We need the insulating body of a shielded RJ45 plug, 5 million a year. Measure back from the jack's stop face and down from the finished top.

- **Jack:** latch shoulders 5.89 back, in a slot 6.3 wide narrowing to 4.06; nose at most 2.34 ahead. Springs lean 13 to 24 degrees.
- **Contacts:** eight at 1.02 pitch, 0.35 thick, 3.6 deep. Three tines, 0.6 apart, are bevelled on the right, left and right face, seen from the front. Shanks 1.4 long (1.74 over barbs), centred 1.7 back; heads 0.4 high, reaching 1.0 further forward. The tool drives them 1.0, to 6.02 down.
- **Shield:** 0.2 sheet from behind, 11.68 x 6.6 outside, 8.0 high from 12.7 back. Side arms start 0.4 back, the roof 3.1 back. Lips fold under 4.9 to 10.1 back, in to 4.24 off centre; tabs fold up 4.0 off centre, 15 to 17 back, to 7.0 down. A tongue lies 1.36 to 1.56 down.
- **Cable:** 6.6 jacket, squeezed oval to enter, clamped by one upward punch 16.5 back; 1.016 wires leave in front, 2.8 down.

Cable pull 50 N; finger release under 10 N. V-0. If moulded: one slide, walls 1 mm, short webs excepted.

One moulding has to guide, grip, clamp and latch, so I use clear V-0 polycarbonate, injection moulded with one rear slide and gated at the nose.

At 1.02 mm pitch no wall fits between the wires. The passages merge, with round troughs in floor and ceiling, and a funnel leads into them.

Contact slots are 0.45 x 1.5 mm. Staggered ribs squeeze the faces by 0.03 mm a side, and the ends are short enough for the barbs to bite 0.12 mm. Behind them the grooves slope out, clear of the jack's springs.

The clamp is a 6 mm wedge on a 0.3 mm hinge that yields once. The punch swings it 32.5 degrees and its foot snaps 0.3 mm onto a sill.

The latch's leaf is 0.5 mm thick and about 2.7 mm long, for a release near 1.5 N. Under 50 N the shoulders bear 28 MPa, but the leaf needs the roof of the jack's slot to hold the tab down. That has to be tested.

The part in CadQuery (millimetres):

```python
"""Body. The front faces -y and the latch is on top, +z. The jack's stop face lies at y = 0.7, the finished top at z = 8.0."""

import cadquery as cq
from math import cos, radians, sin, tan

WIDTH, HEIGHT = 11.68, 6.6
WAYS, PITCH = 8, 1.02
CRIMPED_HEIGHT = 6.02  # top face to the blades' edge, once crimped
LATCH_W, TAB_W = 6.1, 3.25
SHOULDER_BACK = 5.89  # body's front beside the nose to the latch's shoulders
BELLY = 1.4  # underside of the mating part
TOP = BELLY + HEIGHT
LENGTH, STEP_Y = 20.9, 13.4
WAY_X = [(i - (WAYS - 1) / 2) * PITCH for i in range(WAYS)]
BLADE_T = 0.35
SHANK_Y = 2.4
HEAD_H = 0.4
SHANK_L = 1.4
TINE_PITCH = 0.6
BARB_OUT = 0.17
BARB_BITE = 0.12
TINES = [(-TINE_PITCH, 1), (0, -1), (TINE_PITCH, 1)]  # place, and the side of the bevel
STROKE = 1.0  # the crimp tool drives the blades in until their heads seat
BLADE_Z = TOP - CRIMPED_HEIGHT - STROKE
SHEET = 0.2
BEND_R = 0.4
TAB_R = 0.2
FIT, TAB_PLAY = 0.05, 0.1  # shield to body; its tabs in their seats
ARM_Y = 1.1
ROOF_Y = 3.8
LIP_Y, LIP_L = 8.2, 5.2  # over 1.4 of creepage from the blades
LIP_FLAT = 1.2
WINDOW_Y = 16.7
LOCK_X, LOCK_L, LOCK_FLAT = 4.3, 2.0, 0.6  # tabs that end short of the wedge even before they are folded
DRAFT, EDGE_R = 0.6, 0.25
REAR_CHAMFER = 0.15  # leads the shield on
INSET = SHEET + FIT
BODY_W, BODY_TOP = WIDTH - 2 * INSET, TOP - INSET
LEDGE_Z, POST_END = 6.2, ARM_Y - FIT
FACE_Y = 0.7  # the body's front beside the nose, above the ledge, which meets the jack's stop
POST_Y = 0.1  # corner posts and comb, below the ledge
RAIL_W, RAIL_END, RAIL_R = 1.2, ROOF_Y - 0.1, 0.6
EXIT_W, EXIT_Y, EXIT_Z = 8.8, -0.35, 4.5  # lip round the wire exits; the tool's knife shears it off with the wires
LEAD_Y, LEAD_Z, MOUTH_Y = 0.4, 3.4, 0.5  # the lip slopes back into the grooves' mouths, between the comb's walls
NOSE_Y, NOSE_TOP, NOSE_R = -1.3, 8.65, 0.7
PAD_D, PAD_H, PAD_Z = 1.2, 0.1, 7.4  # gate pad
RECESS_W, RECESS_L, RECESS_X, RECESS_Y = 1.8, 0.7, 1.1, 0.8
RECESS_DEPTH = 1.4
GROOVE_W, COMB_Z, COMB_R, COMB_EDGE_R = 0.56, BELLY + 0.05, 0.3, 0.2
GROOVE_Z = BLADE_Z + STROKE + HEAD_H  # behind their mouths the grooves are shallow, so that the comb's walls fill
SLOT_W, SLOT_L = BLADE_T + 0.1, SHANK_L + 2 * (BARB_OUT - BARB_BITE)
GROOVE_END = SHANK_Y + SLOT_L / 2
RUN_OUT_Y = 4.2  # the grooves slope out behind the blades, clear of the jack's spring wires
GRIP_L, GRIP_BITE = 0.35, 0.03  # staggered ribs in each slot squeeze the blade's faces
CORING_W, CORING_L, CORING_Y, CORING_DEPTH = 7.6, 1.5, 5.45, 2.0
ROOT_Y, ROOT_Z, ROOT_R, LEAF_T = 1.6, 8.25, 0.1, 0.5
BEND_Y, BEND_Z, LEAF_R, LATCH_ANGLE = 3.5, 8.28, 1.2, 21  # the leaf runs close over the body before it rises
RAMP_AT, LATCH_L, TIP_R = 0.85, 12.4, 0.6
SHOULDER_Y, SHOULDER_Z, SHOULDER_R = FACE_Y + SHOULDER_BACK, 10.6, 0.2
CREST_Y, CREST_Z, CREST_R = 5.45, 10.4, 0.9
TAB_KINK = 5.3
TAB_UNDER = [(RAMP_AT, 0), (TAB_KINK, 0), (LATCH_L, 0.15)]
TAB_TOP = [(RAMP_AT, LEAF_T), (2.1, 1.5), (TAB_KINK, 1.0), (LATCH_L, 1.15)]
WIRE_Z, PASSAGE_H, PASSAGE_DRAFT, CUSP_H = 5.2, 1.12, 0.05, 0.3
FUNNEL_Y, FUNNEL_END = 5.4, 9.4
POCKET_Y, FLOOR_Z = 14.9, 1.95  # the floor where the wedge's pocket begins
SILL_Y, SILL_Z, SILL_L = 18.1, 1.9, 0.5  # and where it ends
PASSAGES = [  # y, floor, ceiling
    (EXIT_Y, WIRE_Z - PASSAGE_H / 2, WIRE_Z + PASSAGE_H / 2),
    (FUNNEL_Y, WIRE_Z - PASSAGE_H / 2 - PASSAGE_DRAFT, WIRE_Z + PASSAGE_H / 2 + PASSAGE_DRAFT),
    (FUNNEL_END, 2.7, 6.45),
]
CHAMBER = [  # y, width, floor, ceiling, corner radius; it leaves walls of over 1.0, but for short webs: 0.8 over the lock tabs' seats, 0.7 between coring and funnel
    (FUNNEL_Y, 8.0, 5.0, 5.4, 0.15),
    (FUNNEL_END, 8.7, 2.55, 6.6, 1.0),
    (STEP_Y, 8.8, 2.5, 6.64, 1.0),
    (POCKET_Y, 8.82, FLOOR_Z, 6.65, 1.0),
    (SILL_Y + SILL_L, 8.9, SILL_Z, 6.68, 1.0),
    (LENGTH, 9.0, 1.4, 6.7, 1.0),
]
CRADLE_R = 2.6  # a round trough leads the cable through the mouth, and ends behind the sill
CRADLE = [(SILL_Y + SILL_L, FLOOR_Z, 2.0), (LENGTH - 0.6, 1.17, CRADLE_R + 0.05), (LENGTH, 0.7, CRADLE_R + 0.5)]  # y, bottom, radius
WEDGE_W, WEDGE_GAP, TIP_GAP, WEDGE_SWING = 6.0, 0.5, 0.1, 32.5
HINGE_T, HINGE_L, RAMP_RUN, HEEL_Y = 0.3, 1.0, 0.45, 17.1  # the punch bears on the heel, under the crest
HINGE_Y, HINGE_Z = POCKET_Y + HINGE_L / 2, FLOOR_Z - HINGE_T / 2
CATCH, SPUR = 0.3, 0.2  # the foot stands so far on the sill, over its whole width, and its spur hangs so far before it


def across(y):
    """Workplane across the plug at y, with x and z as its axes; it faces the front."""
    return cq.Workplane("XZ", origin=(0, y, 0))


def turned(pivot, along, above, angle):
    """A point given from a pivot, in axes that are turned by an angle."""
    a = radians(angle)
    return pivot[0] + along * cos(a) - above * sin(a), pivot[1] + along * sin(a) + above * cos(a)


def on_latch(along, above):
    """(y, z) of a point of the latch's profile."""
    return turned((BEND_Y, BEND_Z), along, above, LATCH_ANGLE)


def unswung(y, z):
    """Where a point of the set wedge lies as moulded."""
    return turned((HINGE_Y, HINGE_Z), y - HINGE_Y, z - HINGE_Z, -WEDGE_SWING)


def lean(z):
    """How far a drafted wall stands back at this height; the mould parts at the ledge."""
    return abs(z - LEDGE_Z) * tan(radians(DRAFT))


def mirrored(half):
    """A closed outline from its right half."""
    return half + [(-x, y) for x, y in half[::-1] if x]


def corners(body, *points):
    """The body's edges that run across the plug at these (y, z) points."""
    return body.newObject([body.edges(cq.selectors.NearestToPointSelector((0, *p))).val() for p in points])


def rounded(width, height, radius):
    """Sketch of a rectangle with round corners."""
    return cq.Sketch().rect(width, height).vertices().fillet(radius)


def drafted(outline, width, neutral_z, angle):
    """A (y, z) outline as a solid that has this width at the neutral height, and narrows upwards by the angle."""
    sides = [(width / 2 - (z - neutral_z) * tan(radians(angle)), z) for z in (-TOP, 2 * TOP)]
    return (
        cq.Workplane("YZ").polyline(outline).close().extrude(WIDTH, both=True)
        .intersect(cq.Workplane("XZ").polyline(mirrored(sides)).close().extrude(2 * LENGTH, both=True))
    )


def nose_and_latch():
    bend, ramp = on_latch(LEAF_T / 6, LEAF_T), on_latch(RAMP_AT, LEAF_T)
    foot, shoulder, crest = on_latch((SHOULDER_Y - BEND_Y) / cos(radians(LATCH_ANGLE)), 0), (SHOULDER_Y, SHOULDER_Z), (CREST_Y, CREST_Z)
    # Nose block, spring leaf and the shoulders' rounded lugs
    part = (
        cq.Workplane("YZ")
        .polyline([(NOSE_Y, LEDGE_Z), (RAIL_END, LEDGE_Z), (RAIL_END, TOP), (ROOT_Y, TOP), (ROOT_Y, ROOT_Z), (BEND_Y, BEND_Z),
                   foot, shoulder, crest, ramp, bend, (ROOT_Y, ROOT_Z + LEAF_T), (NOSE_Y, NOSE_TOP)])
        .close()
        .extrude(LATCH_W / 2, both=True)
    )
    part = corners(part, (NOSE_Y, NOSE_TOP)).fillet(NOSE_R)
    part = corners(part, (ROOT_Y, TOP), (ROOT_Y, ROOT_Z)).fillet(ROOT_R)
    part = corners(part, bend).fillet(LEAF_R)
    part = corners(part, crest).fillet(CREST_R)
    part = corners(part, shoulder).fillet(SHOULDER_R)
    part = part.intersect(
        cq.Workplane("XY", origin=(0, NOSE_Y + LENGTH / 2, LEDGE_Z))
        .placeSketch(rounded(LATCH_W, LENGTH, EDGE_R))
        .extrude(TOP, taper=DRAFT)
    )
    # Finger tab
    tab = (
        drafted([on_latch(*p) for p in TAB_UNDER + TAB_TOP[::-1]], TAB_W, SHOULDER_Z, DRAFT)
        .faces(">Y").edges("<X or >X").fillet(TIP_R)
    )
    tab = (
        tab.faces().filter(lambda f: f.normalAt().z > 0.8)
        .edges().filter(lambda e: abs(e.Center().x) > 1 or e.Center().y > on_latch(LATCH_L - 1, 0)[0])
        .fillet(EDGE_R)
    )
    # Gate pad
    pad = cq.Workplane("XZ", origin=(0, NOSE_Y - PAD_H, PAD_Z)).circle(PAD_D / 2).extrude(-2 * PAD_H)
    return part.union(tab).union(pad)


def comb_wall():
    """One wall between two grooves; its round front runs up into the lip."""
    end, toe, knee = RUN_OUT_Y + EDGE_R, (POST_Y, COMB_Z), (POST_Y, LEAD_Z)
    wall = drafted([toe, (end, COMB_Z), (end, EXIT_Z), (EXIT_Y + COMB_EDGE_R / 2, EXIT_Z), knee],
                   PITCH - GROOVE_W, GROOVE_Z, -DRAFT)
    wall = corners(wall, toe, knee).fillet(COMB_R)
    return (
        wall.edges()
        .filter(lambda e: abs(e.Center().x) > 0.1 and e.Center().y < GROOVE_END and e.Center().z < EXIT_Z - 0.1)
        .fillet(COMB_EDGE_R)
    )


def wire_way():
    """The room for cable and wires: eight round passages that merge, the funnel, the chamber and its cradle."""
    cusps = [(i - WAYS / 2) * PITCH for i in range(WAYS + 1)]
    rings = []
    for y, floor, ceiling in PASSAGES:
        middle = (floor + ceiling) / 2
        ring = across(y).moveTo(cusps[0], ceiling - CUSP_H)
        for x in cusps[1:]:
            ring = ring.threePointArc((x - PITCH / 2, ceiling), (x, ceiling - CUSP_H))
        ring = ring.threePointArc((cusps[-1] + CUSP_H / 4, middle), (cusps[-1], floor + CUSP_H))
        for x in cusps[-2::-1]:
            ring = ring.threePointArc((x + PITCH / 2, floor), (x, floor + CUSP_H))
        ring = ring.threePointArc((cusps[0] - CUSP_H / 4, middle), (cusps[0], ceiling - CUSP_H))
        rings.append(ring.close().val())
    passages = cq.Workplane(obj=cq.Solid.makeLoft(rings, True))
    chamber = cq.Workplane("XZ").placeSketch(*[
        rounded(width, ceiling - floor, radius).moved(cq.Location((0, (floor + ceiling) / 2, -y)))
        for y, width, floor, ceiling, radius in CHAMBER
    ]).loft(ruled=True)
    cradle = cq.Workplane("XZ").placeSketch(*[
        cq.Sketch().circle(radius).moved(cq.Location((0, bottom + radius, -y)))
        for y, bottom, radius in CRADLE
    ]).loft(ruled=True)
    return passages.union(chamber).union(cradle)


def wedge_pocket():
    """The room round and under the jacket wedge."""
    under, tip = FLOOR_Z - HINGE_T, SILL_Y - TIP_GAP
    toe, notch, spur = unswung(SILL_Y + CATCH, SILL_Z), unswung(SILL_Y, SILL_Z), unswung(SILL_Y, SILL_Z - SPUR)
    pocket = drafted([(POCKET_Y - lean(0), 0), (SILL_Y + RAMP_RUN, 0), (SILL_Y, SILL_Z), (SILL_Y, WIRE_Z), (POCKET_Y, WIRE_Z)],
                     WEDGE_W + 2 * WEDGE_GAP, FLOOR_Z, DRAFT)
    wedge = drafted([(STEP_Y, TOP), (STEP_Y, under), (POCKET_Y + HINGE_L, under), (HEEL_Y, spur[1]),
                     spur, notch, toe, (tip, SILL_Z), (tip, TOP)],
                    WEDGE_W, FLOOR_Z, -DRAFT)
    return pocket.cut(wedge)


wall, nose, way, pocket = comb_wall(), nose_and_latch(), wire_way(), wedge_pocket()

# Trunk, drafted from the ledge: guide rails ahead of the shield's roof, mating part, taller rear
body = cq.Workplane()
for y0, y1, z0, z1, radius in ((FACE_Y, RAIL_END, BELLY, TOP, RAIL_R),
                               (RAIL_END, STEP_Y, BELLY, BODY_TOP, BEND_R),
                               (STEP_Y, LENGTH, INSET, BODY_TOP, BEND_R)):
    body = body.union(
        across(y0)
        .polyline(mirrored([(BODY_W / 2 - lean(z), z) for z in (z0, LEDGE_Z, z1)]))
        .close()
        .extrude(y0 - y1)
        .edges("|Y and <Z").fillet(BEND_R)
        .edges("|Y and >Z").fillet(radius)
    )
body = body.faces("<Y").edges().fillet(EDGE_R)
body = body.faces(">Y").edges().chamfer(REAR_CHAMFER)
body = body.cut(
    cq.Workplane("XY", origin=(0, RAIL_END, BODY_TOP))
    .box(BODY_W - 2 * RAIL_W, 2 * RAIL_END, TOP, centered=(True, True, False))
)

# Corner posts, which the shield's arms butt against
posts = (
    cq.Workplane("XY", origin=(0, (POST_Y + POST_END) / 2, LEDGE_Z))
    .placeSketch(cq.Sketch().rect(WIDTH, POST_END - POST_Y).vertices("<Y").fillet(BEND_R))
    .extrude(BELLY - LEDGE_Z, taper=DRAFT)
    .faces("<Z").edges("not >Y").fillet(EDGE_R)
)
body = body.union(posts)

# Comb: one pocket with a sloping mouth, and the walls that part it into grooves
grooves = drafted([(0, BELLY), (RUN_OUT_Y, BELLY), (GROOVE_END, GROOVE_Z), (MOUTH_Y, GROOVE_Z), (LEAD_Y, LEAD_Z),
                   (LEAD_Y, EXIT_Z), (0, EXIT_Z)],
                  (WAYS - 1) * PITCH + GROOVE_W, GROOVE_Z, DRAFT)
walls = cq.Workplane().rarray(PITCH, PITCH, WAYS - 1, 1).eachpoint(lambda loc: wall.val().moved(loc))
body = body.cut(grooves).union(walls)

# Lip round the wire exits
lip = drafted([(EXIT_Y, LEDGE_Z), (EXIT_Y + lean(EXIT_Z), EXIT_Z), (LEAD_Y, LEAD_Z), (LEAD_Y, LEDGE_Z)],
              EXIT_W, LEDGE_Z, -DRAFT)
body = body.union(lip)

# Nose and latch, with two cored recesses
recesses = (
    cq.Workplane("XY", origin=(0, 0, ROOT_Z + LEAF_T))
    .pushPoints([(-RECESS_X, RECESS_Y), (RECESS_X, RECESS_Y)])
    .rect(RECESS_W, RECESS_L)
    .extrude(-RECESS_DEPTH, taper=DRAFT)
)
body = body.union(nose).cut(recesses).cut(way).cut(pocket)

# Blade slots, with a rib on the bevelled side of each tine
slots = (
    cq.Workplane("XY", origin=(0, 0, GROOVE_Z))
    .pushPoints([(x, SHANK_Y) for x in WAY_X])
    .rect(SLOT_W, SLOT_L)
    .extrude(WIRE_Z - GROOVE_Z)
)
ribs = (
    cq.Workplane("XY", origin=(0, 0, GROOVE_Z))
    .pushPoints([(x + side * SLOT_W / 2, SHANK_Y + y) for x in WAY_X for y, side in TINES])
    .rect(SLOT_W - BLADE_T + 2 * GRIP_BITE, GRIP_L)
    .extrude(WIRE_Z - GROOVE_Z)
)
body = body.cut(slots.cut(ribs))

# Coring behind the comb
coring = (
    cq.Workplane("XY", origin=(0, CORING_Y, BELLY))
    .placeSketch(rounded(CORING_W, CORING_L, EDGE_R))
    .extrude(CORING_DEPTH, taper=DRAFT)
)
body = body.cut(coring)

# Seats for the shield's lips and lock tabs
edge, seat = WIDTH / 2 - SHEET - TAB_R, BELLY + INSET
end = edge - LIP_FLAT - TAB_PLAY
lip_seats = (
    across(LIP_Y)
    .polyline([(end, BELLY), (WIDTH / 2, BELLY), (WIDTH / 2, seat + SHEET + TAB_R), (edge, seat), (end, seat)])
    .close()
    .extrude((LIP_L + TAB_PLAY) / 2, both=True)
    .mirror("YZ", union=True)
)
inner, outer = (WEDGE_W + WEDGE_GAP) / 2, LOCK_X - TAB_R + TAB_PLAY
lock_seats = (
    cq.Workplane("XY")
    .pushPoints([(-(inner + outer) / 2, WINDOW_Y), ((inner + outer) / 2, WINDOW_Y)])
    .rect(outer - inner, LOCK_L + TAB_PLAY)
    .extrude(SHEET + TAB_R + LOCK_FLAT + TAB_PLAY, taper=DRAFT)
)
body = body.cut(lip_seats).cut(lock_seats)

result = body
```
